- Front end of a 148 mm square servo motor: it carries the front bearing and joins the stator to the machine.
- Datum: the mounting face; distances run back into the motor.
- Machine side: 110 mm bore, 8 deep, its mouth recessed for an O-ring; four M10 threads on a 165 circle, on the diagonals.
- Bearing 6207 (35 × 72 × 17) from 6 to 23, held against thrust both ways. Shaft seal 35 × 50 × 7 ahead of it.
- Stator: its face is at 49, with a 126 mm locating ring standing 2 proud. The winding, 118 across, reaches forward to 32.
- Four M6 × 120 tie screws at (±23, ±66) reach 13 past the stator's face.
- Load: 40 N·m peak; 1.8 kN radial on the bearing from an overhung pinion.
- 900 a year.

This is a compact, stepped block with a deep hollow, so it is sand cast in A356 and milled from both sides. 900 a year does not call for a die.

- The 109.9 pilot, 6 high, centres the motor in its 110 bore.
- The flange stays 148 square. Behind it the body's corners are cut back to 71 mm from the axis, so that M10 heads on the 165 circle have room. Their seats leave the flange 14 thick.
- From the stator side, a 126 bore takes the locating ring and runs down to 30, 2 mm clear of the winding.
- The bearing's bore is 71.98, a light press. The front wall, 12 mm thick there, stops the outer ring in front and a circlip groove holds it behind. A lip 2 mm thick, with a 48 bore, parts the bearing from the seal.
- The 50 mm seal bore opens from the front.
- The tie threads are 15 deep, so the screws cannot bottom.

The part in build123d (millimetres):

```python
"""Motor front shield."""

import math
from build123d import *

DRAFT, STOCK = 1.5, 3  # castings: degrees, and stock on machined faces
PITCH = {3: 0.5, 4: 0.7, 5: 0.8, 6: 1, 8: 1.25, 10: 1.5, 12: 1.75, 16: 2, 20: 2.5}
CLEAR = {3: 3.4, 4: 4.5, 5: 5.5, 6: 6.6, 8: 9, 10: 11, 12: 13.5, 16: 17.5, 20: 24}
HEAD = {3: 5.5, 4: 7, 5: 8.5, 6: 10, 8: 13, 10: 16, 12: 18}
DRILL_POINT = 140
PILOT = 0.1
CIRCLIPS = {35: (37, 1.6, 1.5), 52: (55, 2.15, 2), 72: (75, 2.65, 2.5)}  # DIN 472, by bore: the groove's diameter and width, the ring's thickness


class Large:
    """Servo motor of axes 1 to 3, from its flange face."""

    side, corner, pilot, pilot_h, pcd, screw, plate = 148, 72, 110, 6, 165, 10, 14
    stack_at, stack, bore, gap, coil_d, coil_h, register = 49, 90, 82, 0.8, 118, 17, 126
    tooth, waves, wave_t = 12, 5, 0.5
    web_at, brake_at, brake_h, brake_d, brake_pcd, brake_screw, brake_screw_l = 161, 181, 30, 104, 90, 6, 40
    rear_end, cap_end, cap_wall, cap_screw, socket_at, power_d = 215, 251, 3, 4, 194, 40
    front, rear, seal = (35, 72, 17), (25, 52, 15), (35, 50, 7)  # 6207, 6205
    front_at, rotor_seat, stub_d, stub, key, end_screw, brake_shaft = 6, 40, 28, 34, (8, 7, 22), 8, 22
    collar, front_fit = 7, 0.02  # the front bearing's seat: its length past the ring, for the circlip; both fits leave 0.009 to 0.027 of the C4 clearance
    tie, tie_at, tie_l, tie_sunk, lead, amps = 6, (23, 66), 120, 59, 3.2, 40


def polar(r, angle):
    return r * math.cos(math.radians(angle)), r * math.sin(math.radians(angle))


def lean(depth):
    return abs(depth) * math.tan(math.radians(DRAFT))


def top(z, x=0, y=0):
    """A place on a face that looks along +Z."""
    return Pos(x, y, z)


def under(z, x=0, y=0):
    """A place on a face that looks along -Z."""
    return Pos(x, y, z) * Rot(180, 0, 0)


def circle_of(d, count, start=0):
    return [Pos(*polar(d / 2, start + 360 * k / count)) for k in range(count)]


def corners_of(length, width):
    return [Pos(x * length / 2, y * width / 2) for x in (-1, 1) for y in (-1, 1)]


def belt(wheels):
    """The face inside a belt laid anticlockwise round wheels (x, y, r); a negative r makes a hollow."""
    normals = [math.atan2(b[1] - a[1], b[0] - a[0]) - math.acos((a[2] - b[2]) / math.dist(a[:2], b[:2])) for a, b in zip(wheels, wheels[1:] + wheels[:1])]
    on = lambda wheel, angle: (wheel[0] + wheel[2] * math.cos(angle), wheel[1] + wheel[2] * math.sin(angle))
    edges = []
    for k, wheel in enumerate(wheels):
        way = math.copysign(1, wheel[2])
        middle = normals[k - 1] + way * (way * (normals[k] - normals[k - 1]) % math.tau) / 2
        edges.append(Edge.make_three_point_arc(on(wheel, normals[k - 1]), on(wheel, middle), on(wheel, normals[k])))
        edges.append(Edge.make_line(on(wheel, normals[k]), on(wheels[(k + 1) % len(wheels)], normals[k])))
    return Face(Wire(edges))


def slab(wheels, z0, z1, mid=None, edge=(4, 4), draft=DRAFT):
    """A cast plate inside a belt, drafted both ways from mid, with rounded edges at z0 and z1."""
    mid = (z0 + z1) / 2 if mid is None else mid
    outline = belt(wheels).moved(Pos(0, 0, mid))
    with BuildPart() as plate:
        for z in (z0, z1):
            if z != mid:
                extrude(outline if z > mid else -outline, abs(z - mid), taper=draft)
        for end, radius in zip((0, -1), edge):
            if radius:
                fillet(plate.faces().sort_by(Axis.Z)[end].edges(), radius)
    return plate.part


def revolved(points, rounds=()):
    """A solid of revolution about Z from its half section (r, z); rounds: (index of a corner, radius)."""
    with BuildPart() as solid:
        with BuildSketch(Plane.XZ) as half:
            with BuildLine():
                Polyline(*points, close=True)
            make_face()
            for index, radius in rounds:
                if radius:
                    fillet(half.vertices().sort_by_distance((*points[index], 0))[0], radius)
        revolve(axis=Axis.Z)
    return solid.part


def hub(r, z0, z1, mid=None, edge=(4, 4), at=(0, 0)):
    """A cast boss, drafted both ways from mid."""
    mid = (z0 + z1) / 2 if mid is None else mid
    side = [(r - lean(z - mid), z) for z in sorted({z0, mid, z1})]
    return revolved([(0, z0), *side, (0, z1)], [(1, edge[0]), (len(side), edge[1])]).moved(Pos(*at))


def stepped(start, *steps, edge=0.5, inside=False):
    """The contour (r, z) of a shaft or bore through steps (diameter, z where it ends), with its outer corners chamfered."""
    out, points, z = -1 if inside else 1, [], start
    for k, (d, end) in enumerate(steps):
        rises = [out * (d - steps[j][0]) / 2 if 0 <= j < len(steps) else math.inf for j in (k - 1, k + 1)]
        first, last = (min(edge, rise) for rise in rises)
        points += [(d / 2 - out * first, z), (d / 2, z + first)] if first > 0.1 else [(d / 2, z)]
        points += [(d / 2, end - last), (d / 2 - out * last, end)] if last > 0.1 else [(d / 2, end)]
        z = end
    return points


def turned(outer, inner=None):
    """A turned piece between an outer and an inner contour, both with z rising."""
    return revolved([*outer, *(inner[::-1] if inner else [(0, outer[-1][1]), (0, outer[0][1])])])


def tube(bore, outside, z0, z1, edge=0.0):
    return turned(stepped(z0, (outside, z1), edge=edge), stepped(z0, (bore, z1), edge=edge, inside=True) if bore else None)


FEATURES = []


def machine(kind, cutter, **sizes):
    FEATURES.append(dict(kind=kind, places=Locations((0, 0, 0)).locations, **sizes))
    add(cutter, mode=Mode.SUBTRACT)


def point_of(d, angle=DRILL_POINT):
    return d / 2 / math.tan(math.radians(angle / 2))


def faced(d, stock=8):
    """A round flat: all that stands above the place is taken off."""
    machine("face", tube(0, d, 0, stock), d=d, stock=stock)


def bored(d, depth, lead=1.0, fit=True):
    """A flat-bottomed or through bore with its lead-in."""
    mouth = [(d / 2, -lead), (d / 2 + lead, 0)] if lead else [(d / 2, 0)]
    machine("bore", revolved([(0, -depth), (d / 2, -depth), *mouth, (0, 0)]), d=d, depth=depth, lead=lead, fit=fit)


def spigot(d, height, outer, lead=1.0):
    """A round seat that is left standing, from its end face down to its shoulder."""
    mouth = [(d / 2 - lead, 0), (d / 2, -lead)] if lead else [(d / 2, 0)]
    machine("spigot", revolved([*mouth, (d / 2, -height), (outer / 2, -height), (outer / 2, 0)]), d=d, height=height, outer=outer, lead=lead)


def grooved(bore):
    """A circlip groove in a bore, from the place upward."""
    d, width, _ = CIRCLIPS[bore]
    machine("groove", tube(0, d, 0, width), d=d, width=width, bore=bore)


def drilled(d, depth, sink=0.0, point=DRILL_POINT):
    """A drilled hole, its full diameter to depth; sink: the diameter of a 90 degree countersink."""
    mouth = [(d / 2, (d - sink) / 2), (sink / 2, 0)] if sink else [(d / 2, 0)]
    machine("drill", revolved([(0, -depth - point_of(d, point)), (d / 2, -depth), *mouth, (0, 0)]), d=d, depth=depth, sink=sink)


def tapped(d, depth, pitch=None, deep=None):
    """A thread to depth, in a hole drilled two pitches deeper, or to deep."""
    pitch = pitch or PITCH[d]
    core, deep = round(d - pitch + 0.01, 1), deep or depth + 2 * pitch
    machine("tap", revolved([(0, -deep - point_of(core)), (core / 2, -deep), (core / 2, -depth), (d / 2, -depth), (d / 2, 0), (0, 0)]),
            d=d, depth=depth, pitch=pitch, core=core, deep=deep)


def rounded_box(at, length, width, r):
    return [(at[0] + x * (length / 2 - r), at[1] + y * (width / 2 - r), r) for x, y in ((1, -1), (1, 1), (-1, 1), (-1, -1))]


def octagon(motor, inset=0.0):
    """Corners of a motor's section: a square, cut back at its corners to clear the flange screws."""
    a = motor.side / 2 - inset
    b = (motor.corner - inset) * math.sqrt(2) - a
    return [(a, b), (b, a), (-b, a), (-a, b), (-a, -b), (-b, -a), (b, -a), (a, -b)]


def octagon_wheels(motor, r, inset=0.0):
    return [(x, y, r) for x, y in octagon(motor, inset + r)]


def ties(motor):
    return corners_of(2 * motor.tie_at[0], 2 * motor.tie_at[1])


def front_shield_outside(m):
    reach = m.pcd / 2 / math.sqrt(2)
    with BuildPart() as shield:
        add(slab(rounded_box((0, 0), m.side, m.side, m.side / 2 - reach), -m.pilot_h - STOCK, m.plate + STOCK, -m.pilot_h - STOCK, (0, 1.5)))
        add(slab(octagon_wheels(m, 4, 1), m.plate - 2, m.stack_at + STOCK, m.plate - 2, (0, 1.5)))
        add(hub(m.register / 2 - STOCK, m.front_at + m.front[2] + m.collar + STOCK, m.stack_at + 10, m.stack_at + 10, (2, 0)), mode=Mode.SUBTRACT)
    return shield.part


m = Large

floor = m.front_at + m.front[2] + m.collar
with BuildPart() as shield:
    add(front_shield_outside(m))
    with Locations(under(-m.pilot_h)):
        faced(1.5 * m.side)
        spigot(m.pilot - PILOT, m.pilot_h, 1.42 * m.side, 0.5)
        bored(m.seal[1], m.front_at - 2 + m.pilot_h, 0.5)
    with Locations(top(m.stack_at)):
        faced(1.2 * m.side)
        bored(m.register, m.stack_at - floor, 0.5)
        with Locations(ties(m)):
            tapped(m.tie, m.tie_l - (m.rear_end - m.tie_sunk - m.stack_at) + 2 * PITCH[m.tie])
    with Locations(top(floor)):
        bored(m.front[1] - m.front_fit, m.front[2] + m.collar, 0.5)
    with Locations(top(floor - m.collar)):
        grooved(m.front[1])
    with Locations(top(m.front_at)):
        bored(m.seal[1] - 2, 4, 0, False)
    with Locations([top(m.plate) * at for at in circle_of(m.pcd, 4, 45)]):
        faced(HEAD[m.screw] + 2)
        drilled(CLEAR[m.screw], m.plate + 1)

result = shield.part
```
